Inside a pipette's nozzle, a 3 mm steel tube must slide back by up to 4 mm when a tip is fitted, and a spring-driven socket must run outside it to throw the tip off. This part guides both. Distances run forward from its rear end, which a plastic bracket holds over the first 5.1 mm. The ejector spring, 6.4 mm in bore, and the socket, 6.2 mm in bore, surround it. The fired socket's front moves from 28.5 to 32.5 mm, where a rubber ring of 6 × 8 × 5 mm catches it; it must never pass 35 mm. A clip on the tube, 6 mm across, rests at 51 mm and must be stopped at 47 mm. Behind it lies a spring 5 mm across and 11.5 mm long. The surrounding bore narrows to 8.7 mm. The tip's end, at 133 mm, may swing by 0.5 mm to either side. A bare nozzle may be jabbed with 50 N. Make 20,000 a year.

A long, straight bore decides the matter: a moulding core 3 mm thick and 40 mm long would bend. So the sleeve is turned in brass and reamed right through to 3.1 mm. It guides the tube over 39.5 mm, and the tip's end can swing by 0.05 + 0.1 × 93 / 39.5 = 0.29 mm.

The outside is 6 mm for spring and socket, with an M6 × 0.75 thread at the rear for the bracket. The rubber ring sits against a head 7.6 mm across. Beneath the ring a step of 6.8 mm begins at 34.2 mm. The socket cannot pass it, however far the rubber gives.

The head is hollowed to 5.5 mm, 7.5 mm deep, to hold the nozzle's spring. Its rim ends at 47 mm and stops the clip, which overlaps it by 0.25 mm except at its gap. That is about 3.9 mm², so a jab of 50 N presses with 13 N/mm².

The model, in CadQuery:

```python
"""Guide sleeve. z runs forward along its axis, from an origin 29.5 mm ahead of its rear end."""

import cadquery as cq

EJECT = 4
BRACKET_FLOOR = -29.5
SOCKET_END = -1
GUIDE_D, GUIDE_HEAD_D, GUIDE_BORE, CUP_D, CUP_FLOOR, GUIDE_END = 6, 7.6, 3.1, 5.5, 10, 17.5
BUFFER_L = 5
BUFFER_S = SOCKET_END + EJECT
STEP_D, BUFFER_GIVE = 6.8, 1.7  # a step under the rubber ring stops the socket once it has pressed the ring in by 1.7

step, head, r = BUFFER_S + BUFFER_GIVE, BUFFER_S + BUFFER_L, GUIDE_D / 2

result = (
    cq.Workplane("XY", origin=(0, 0, BRACKET_FLOOR))
    .circle(r).extrude(step - BRACKET_FLOOR)
    .faces("<Z").edges().chamfer(0.5)
    .union(cq.Workplane("XY", origin=(0, 0, step)).circle(STEP_D / 2).extrude(head - step))
    .union(cq.Workplane("XY", origin=(0, 0, head)).circle(GUIDE_HEAD_D / 2).extrude(GUIDE_END - head))
    .cut(cq.Workplane("XY", origin=(0, 0, BRACKET_FLOOR)).circle(GUIDE_BORE / 2).extrude(GUIDE_END - BRACKET_FLOOR))
    .cut(cq.Workplane("XY", origin=(0, 0, CUP_FLOOR)).circle(CUP_D / 2).extrude(GUIDE_END - CUP_FLOOR))
)
```
